- Carries a motor's rotor, encoder hub and output pulley at up to 3,900 rpm.
- Datum: mounting face, plus outward.
- Pulley: bore 6 H7, shaft end at +16.5 mm, flat 11.3 mm long leaving 4.8 mm. Belt pull 20 N at +10.85 mm.
- Front bearing: bore 6 mm, from -4 to +1 mm; inner ring 7.9 mm outside.
- Rotor core: bore 6.5 mm, from -14.5 to -6.5 mm, pressed on from behind, 0.05 N m.
- Rear bearing: bore 5 mm, from -20.5 to -16.5 mm; inner ring 6.6 mm outside.
- Encoder hub: plastic, bore 3.96 mm, from -27.8 to -22.2 mm, against a shoulder.
- Indoor air with paper dust; no plating that could flake into the bearings.
- Yearly need: 500,000.

With the belt 12.35 mm beyond the front bearing's middle, bending peaks at about 12 MPa in the relief groove behind that journal. Strength is easy; wear and fits decide. Stainless 420 can be turned soft, hardened and ground, and needs no plating.

A collar 7.8 mm across and 2.5 mm long stops the core on one side and the front bearing on the other. It stays under the inner ring's 7.9 mm. Behind it the diameters only fall: 6.51 mm for the core, 5.003 mm for the rear bearing, 4 mm for the hub. These go on from the rear, each against the step before it. The seats of core and hub are knurled before hardening, to 6.51 mm and 4 mm over the crests; the program draws them plain.

The front journal is 6.003 mm, tight by 0.003 mm so that little bearing clearance is lost. Beyond the bearing the shaft drops to 5.992 mm for the pulley. Each shoulder has a groove 0.8 mm wide and 0.15 mm deep for tool run-out. Centres in both ends locate it for grinding.

CAD program (build123d, mm):

```python
"""Shaft. From the mounting face; the flat looks toward -y. The knurled seats of core and hub are drawn plain."""

from math import cos, radians, sin, tan
from build123d import *

FACE_Z = 34  # mounting face
DRAFT = 1
JOURNAL_FIT = 0.003  # k5; it takes 0.002 of a bearing's clearance, and no outer ring is pressed
LEAD_IN = 0.3
ON_BASE = (Align.CENTER, Align.CENTER, Align.MIN)
FRONT_BEARING = (6, 15, 5, 7.9, 8.9, 13.3)  # 696ZZ; its outer ring is the motor's pilot
REAR_BEARING = (5, 13, 4, 6.6, 7.6, 11.2)  # 695ZZ
PILOT_H = 1
FRONT_BEARING_Z = FACE_Z + PILOT_H - FRONT_BEARING[2]
SCREW_ENTRY, SCREW_CLEAR = 4, 0.5  # the host's screws may enter 4 (M3 x 6 through 2) and then clear the winding's crown
CAP_T = 0.6
COIL_BUILD = 1.9
STATOR_SEAT_DEPTH = SCREW_ENTRY + SCREW_CLEAR + COIL_BUILD + CAP_T
STACK_TOP = FACE_Z - STATOR_SEAT_DEPTH
ROTOR_TOP = STACK_TOP + 0.5  # the magnet's longer overhang is at the back, for the Hall sensors
CORE_BORE = 6.5
CORE_GRIP = 0.01
BOARD_Z = 13.5
SCREW_L = 4
SHEET = 1
SHIELD_Z = BOARD_Z + SCREW_L - SHEET
REAR_BEARING_Z = SHIELD_Z + SHEET - REAR_BEARING[2]
HUB_TOP = 11.8
SHAFT_D, SHAFT_OUT, TIP_CHAMFER = 6, 16.5, 0.5
OUTPUT_PLAY = 0.008  # g6 beyond the bearing, for a pinion bored H7
FLAT_L = 11.3
FLAT_DEPTH = 1.2
CENTRE_D, CENTRE_DRILL, CENTRE_DEPTH = 2.2, 1, 2.4  # DIN 332 A 1
SHAFT_COLLAR_D, TAIL_D, TAIL_Z, STEP_CHAMFER = 7.8, 4, 5.5, 0.2
RELIEF_W, RELIEF_DEPTH = 0.8, 0.15  # grinding wheel and knurl run out here at each shoulder
TIP_Z = FACE_Z + SHAFT_OUT


def polar(r, angle):
    return r * cos(radians(angle)), r * sin(radians(angle))


def lean(height, angle=DRAFT):
    return height * tan(radians(angle))


def outline(points, plane=Plane.XY):
    """A polygon; a third number rounds that corner."""
    with BuildSketch(plane) as sketch:
        Polygon(*[p[:2] for p in points], align=None)
        for x, y, radius in (p for p in points if len(p) == 3):
            fillet(sketch.vertices().sort_by_distance((x, y, 0))[0], radius)
    return sketch.sketch


def half_section(points, angle=0):
    """An outline of (radius, z) points, ready to revolve from that angle on."""
    return outline(points, Plane(origin=(0, 0, 0), x_dir=(*polar(1, angle), 0), z_dir=(*polar(1, angle - 90), 0)))


FRONT_STEPS = [(SHAFT_D + JOURNAL_FIT, FRONT_BEARING_Z, TIP_Z, TIP_CHAMFER)]
REAR_STEPS = [
    (CORE_BORE + CORE_GRIP, ROTOR_TOP, REAR_BEARING_Z + REAR_BEARING[2], STEP_CHAMFER),
    (REAR_BEARING[0] + JOURNAL_FIT, REAR_BEARING_Z + REAR_BEARING[2], HUB_TOP, STEP_CHAMFER),
    (TAIL_D, HUB_TOP, TAIL_Z, LEAD_IN)]

cone = (CENTRE_D - CENTRE_DRILL) / 2 / tan(radians(30))
with BuildPart() as shaft:
    with Locations((0, 0, ROTOR_TOP - FACE_Z)):
        Cylinder(SHAFT_COLLAR_D / 2, FRONT_BEARING_Z - ROTOR_TOP, align=ON_BASE)
    for d, start, end, edge in FRONT_STEPS + REAR_STEPS:
        start, end, way = start - FACE_Z, end - FACE_Z, 1 if end > start else -1
        r, neck, seat = d / 2, d / 2 - RELIEF_DEPTH, start + way * RELIEF_W
        revolve(half_section([(0, start), (neck, start), (neck, seat), (r, seat), (r, end - way * edge), (r - edge, end), (0, end)]), Axis.Z)
    output = (SHAFT_D - OUTPUT_PLAY) / 2
    revolve(half_section([(output, PILOT_H), (SHAFT_D, PILOT_H), (SHAFT_D, SHAFT_OUT), (output, SHAFT_OUT)]), Axis.Z, mode=Mode.SUBTRACT)
    for end, way in ((SHAFT_OUT, -1), (TAIL_Z - FACE_Z, 1)):  # centres for grinding
        revolve(half_section([
            (0, end), (CENTRE_D / 2, end), (CENTRE_DRILL / 2, end + way * cone), (CENTRE_DRILL / 2, end + way * (CENTRE_DEPTH - lean(CENTRE_DRILL / 2, 31))),
            (0, end + way * CENTRE_DEPTH)]), Axis.Z, mode=Mode.SUBTRACT)
    with Locations((0, FLAT_DEPTH - SHAFT_D / 2, SHAFT_OUT)):
        Box(SHAFT_COLLAR_D, SHAFT_D, FLAT_L, align=(Align.CENTER, Align.MAX, Align.MAX), mode=Mode.SUBTRACT)

result = shaft.part
```
